- Keeps a strapped battery from sliding on top of a drone.
- Datum: craft centre, x forward, on the flat top of the main plate.
- Battery: about 60 x 30 mm, 100 g, pressing or pulling with up to 5 N in turns.
- Straps pass through slots in the plate, 14.6 x 2.6 mm, long side along x, centred at (−24.1, ±12.7) and (4.2, ±12.7). Keep them free.
- The heads of M2 screws, 3.5 mm across and 1.3 mm high, may stand at (−14.6, 0) or, with a flight board on a 20 mm square, at (−6.2, ±10) and (13.8, ±10). The battery must not rest on them.
- The customer fits it by hand on the bare plate.
- Grass, dust and damp.
- One a craft, 2,000 a year.

Friction does the work here, so the pad is rubber with a diamond pattern: squares of 1.1 mm, pressed 0.3 mm deep. Pressing it in a simple mould forms outline, slot and pattern in one step, with a flat plate closing the back. The flat back takes adhesive, so the customer needs no tools.

The strap slots leave 22.8 mm between them. At 20.4 mm wide the pad clears them by 1.2 mm a side. It is 51 mm long, which supports most of a 60 mm pack.

Its thickness comes from the screw: 2 mm of rubber over a 1.3 mm head leaves 0.7 mm under the battery. A central slot of 24 x 7.8 mm gives the head at (−14.6, 0) its room. With plain long edges the pad would cover 1.95 mm of each head at (−6.2, ±10), and ride up on them. So each long edge has two round notches 4.5 mm across, centred at (±6.5, ±10) from the pad's centre: one clears the head by 0.5 mm all round, and its twin lets the customer fit the pad either way round. On the bare plate the screw holes show in the notches, and help the customer to centre the pad. The pad's ends are notched, and its corners rounded. The squares' centres stay over 1.1 mm from every edge, so at least 0.3 mm of rim stays whole.

The part in build123d (millimetres):

```python
"""Battery pad. The origin is the centre of its flat back, which lies at (-12.7, 0, 0) from the craft's datum."""

from build123d import *

PAD_L = 51
PAD_W = 20.4
PAD_T = 2
PAD_SLOT = (24, 7.8)
HEAD_NOTCH_D, HEAD_NOTCH_PITCH = 4.5, (13, 20)    # room for two of the flight board's screw heads, whichever way round the pad lies
PAD_END = [(PAD_L / 2, PAD_W / 2, 3.5), (PAD_L / 2, 4.2, 2.5), (PAD_L / 2 - 4.2, 0, 3)]
GRIP_PITCH, GRIP_W, GRIP_DEPTH, GRIP_MARGIN = 2.4, 1.1, 0.3, 1.1


def mirrored(half):
    """The whole outline from its left half."""
    return half + [(x, -y, r) for x, y, r in reversed(half) if y]


def fore_and_aft(corners):
    return [(-x, y, r) for x, y, r in reversed(corners)]


def rounded(corners, plane=Plane.XY):
    """A sketch of straight edges with a radius at each corner."""
    with BuildSketch(plane) as sketch:
        with BuildLine():
            Polyline([(x, y) for x, y, _ in corners], close=True)
        make_face()
        for x, y, r in corners:
            if r:
                fillet(sketch.vertices().sort_by_distance((x, y, 0))[0], r)
    return sketch.sketch


half = PAD_END[::-1] + fore_and_aft(PAD_END[::-1])
with BuildPart() as pad:
    extrude(rounded(mirrored(half)), PAD_T, dir=(0, 0, 1))
    with BuildSketch():
        SlotOverall(*PAD_SLOT)
        with GridLocations(*HEAD_NOTCH_PITCH, 2, 2):
            Circle(HEAD_NOTCH_D / 2)
    extrude(amount=PAD_T, mode=Mode.SUBTRACT)
    top = pad.faces().sort_by(Axis.Z)[-1]
    step = GRIP_PITCH / 2
    rows, columns = int(PAD_W / 2 / step), int(PAD_L / 2 / step)
    grid = [Vector(i * step, j * step, PAD_T) for i in range(-columns, columns + 1) for j in range(-rows, rows + 1) if (i + j) % 2]
    with Locations([p for p in grid if top.is_inside(p) and min(w.distance_to(p) for w in top.wires()) > GRIP_MARGIN]):
        Box(GRIP_W, GRIP_W, 2 * GRIP_DEPTH, rotation=(0, 0, 45), mode=Mode.SUBTRACT)    # diamond grip

result = pad.part
```
